A belt oil skimmer hangs its lower pulley from a vertical guide tube. This part joins that tube to the machine's upright frame plate. 300 are needed a year.

Heights are from the tank lid, upwards.
- The tube is stainless steel 304, 25 mm across, and stands from 0 to 100 mm.
- The plate's flat face is 51 mm from the tube's axis. Below 10 mm it bends away from the tube into a foot, with a 10 mm outside radius.
- Belt runs pass on both sides, 32 mm from the tube's axis, parallel to the line from tube to plate. They must not be touched.
- A sideways knock of 50 N, in any direction, can act 360 mm below the lid.
- A spring pushes the tube upwards with up to 79 N.
- Oil and coolant splash the part.

The part has to fill a 38.5 mm gap between plate and tube, and stay thin between two moving belt runs. A flat piece of 5 mm S235, laser cut, does this with no bends. It is welded to both neighbours, with 309L filler at the stainless tube, and powder coated with them.

It runs the tube's full 100 mm, so the welds are as long as the tube allows. The worst knock is across the belt runs, which twists the sheet: 50 N x 410 mm, taken from mid-height, is 20.5 N m. The shear stress is 3 x 20,500 / (100 x 5²) = 25 MPa, which is low for this steel.

At the bottom, the edge follows the plate's 10 mm bend for 30 degrees, then drops to lid level. This keeps the joint close past the start of the bend.

The part in CadQuery (millimetres):

```python
"""Rib. +x points down; x = 0 is the tank lid and y = 0 the tube's axis."""

import math

import cadquery as cq

SHEET = 1.5
SLIDE_GAP = 0.5
FRONT_Y = -58
PLATE_T = 5
MOTOR_Y = FRONT_Y + SHEET + SLIDE_GAP
PLATE_Y = MOTOR_Y + PLATE_T
GUIDE_D, GUIDE_L = 25, 100

heel = 2 * PLATE_T


def toe(angle):
    """Point on the toe's arc at an angle in degrees."""
    a = math.radians(angle)
    return (-heel + heel * math.cos(a), PLATE_Y - heel + heel * math.sin(a))


rib = (
    cq.Workplane("XY")
    .moveTo(*toe(60))
    .lineTo(0, toe(60)[1])
    .lineTo(0, -GUIDE_D / 2)
    .lineTo(-GUIDE_L, -GUIDE_D / 2)
    .lineTo(-GUIDE_L, PLATE_Y)
    .lineTo(*toe(90))
    .threePointArc(toe(75), toe(60))  # the toe follows the bend of the foot
    .close()
    .extrude(PLATE_T / 2, both=True)
)

result = rib
```
